- Base of a charged-spray nozzle: it holds the nozzle on its housing, lets the liquid in and insulates the live parts, at up to 8 kV.
- Datum: the outer face of the housing's 2 mm wall, distances forward. The wall has a 12.4 mm hole, and pilots for 2.9 mm screws 11.5 mm to either side.
- From behind comes a live socket in a soft boot, 6.2 mm across and 26 long. It takes a 2 mm pin, 18 long, that must touch the liquid.
- From below, 9 mm forward, comes a hose barb: M5 thread 5 long, hexagon 7 mm across flats.
- In front, a PVC sleeve plugs in: 9.95 mm across, 6 long, with a 3.5 mm bore. A metal ring, the return electrode, surrounds it right at the joint.
- Pesticide mixes with wetting agent. 5 a year.

The root must insulate, resist the spray mix and bond to the sleeve without a seam. PVC does all three, as it can be solvent-welded to a PVC sleeve. It is turned from both ends, then drilled and tapped.

Behind the wall a 12 mm spigot reaches back 20 mm. Its well, 6 mm wide and 18 deep, grips the soft boot. The live pin ends 10 mm inside the mouth, with 3 mm of PVC around it.

The pin is bonded with epoxy in a 2.05 mm bore, so that no liquid leaks back to the socket. It ends 8 mm forward, 2 mm inside the 3.5 mm duct. The port is centred at 9 mm, so fresh liquid washes the pin. A 9 mm spot face seats the barb; its seal lies only 11 mm from the ring, so it must stay dry.

In front, a socket 10 mm wide and 6 deep takes the sleeve. Its weld closes the short way from liquid to ring. The 30 x 3 mm flange carries the screws.

The part in build123d (millimetres):

```python
"""Nozzle root. z points forward from the outer face of the housing's wall, x downward."""

from build123d import *

PLATE_T = 2.5
M3_CLEAR = 3.4
EDGE = 0.5
ROOT_SPIGOT, ROOT_FLANGE, ROOT_BODY, ROOT_SOCKET, ROOT_WELL = (12, 20), (30, 3), (15, 23), (10, 6), (6, 18)  # diameter, length; the live pin stands deep in the well
ROOT_SCREW = 11.5
PORT_D, PORT_CORE, PORT_SPOT, PORT_X, PORT_FACE, PORT_TAP, PORT_DRILL = 5, 4.2, 9, 9, 6.3, 6.5, 8  # M5, cut in the PVC
DUCT_D, DUCT_X = 3.5, 6  # the liquid's way through root and sleeve, and where it starts
ELECTRODE_SEAT = 2.05
UP = (Align.CENTER, Align.CENTER, Align.MIN)
CUT = Mode.SUBTRACT


def pegs(d, spots, z0, z1, mode=Mode.ADD):
    with Locations(*[(x, y, z0) for x, y in spots]):
        Cylinder(d / 2, z1 - z0, align=UP, mode=mode)


def holes(d, spots, z0=0, z1=PLATE_T):
    pegs(d, spots, z0, z1, CUT)


def turned(profile):
    """A solid of revolution about z, from its (radius, z) corners."""
    with BuildPart() as piece:
        with BuildSketch(Plane.XZ):
            Polygon(*profile, align=None)
        revolve(axis=Axis.Z)
    return piece.part


ROOT_SCREWS = [(0, -ROOT_SCREW), (0, ROOT_SCREW)]

spigot, flange, body, socket, well, end = ROOT_SPIGOT[0] / 2, ROOT_FLANGE[0] / 2, ROOT_BODY[0] / 2, ROOT_SOCKET[0] / 2, ROOT_WELL[0] / 2, ROOT_BODY[1]
rear, duct, seat = -ROOT_SPIGOT[1], DUCT_D / 2, ELECTRODE_SEAT / 2
with BuildPart() as root:
    add(turned([(well, rear), (spigot - EDGE, rear), (spigot, rear + EDGE), (spigot, 0), (flange, 0), (flange, ROOT_FLANGE[1]), (body, ROOT_FLANGE[1]), (body, end), (socket, end),
                (socket, end - ROOT_SOCKET[1]), (duct, end - ROOT_SOCKET[1]), (duct, DUCT_X), (seat, DUCT_X), (seat, rear + ROOT_WELL[1]), (well, rear + ROOT_WELL[1])]))
    holes(M3_CLEAR, ROOT_SCREWS, 0, ROOT_FLANGE[1])
    with Locations(Location((PORT_FACE, 0, PORT_X), (0, 90, 0))):  # M5 port on a spot face
        holes(PORT_SPOT, [(0, 0)], 0, 3)
        holes(PORT_D, [(0, 0)], -PORT_TAP, 0)
        holes(PORT_CORE, [(0, 0)], -PORT_DRILL, 0)

result = root.part
```
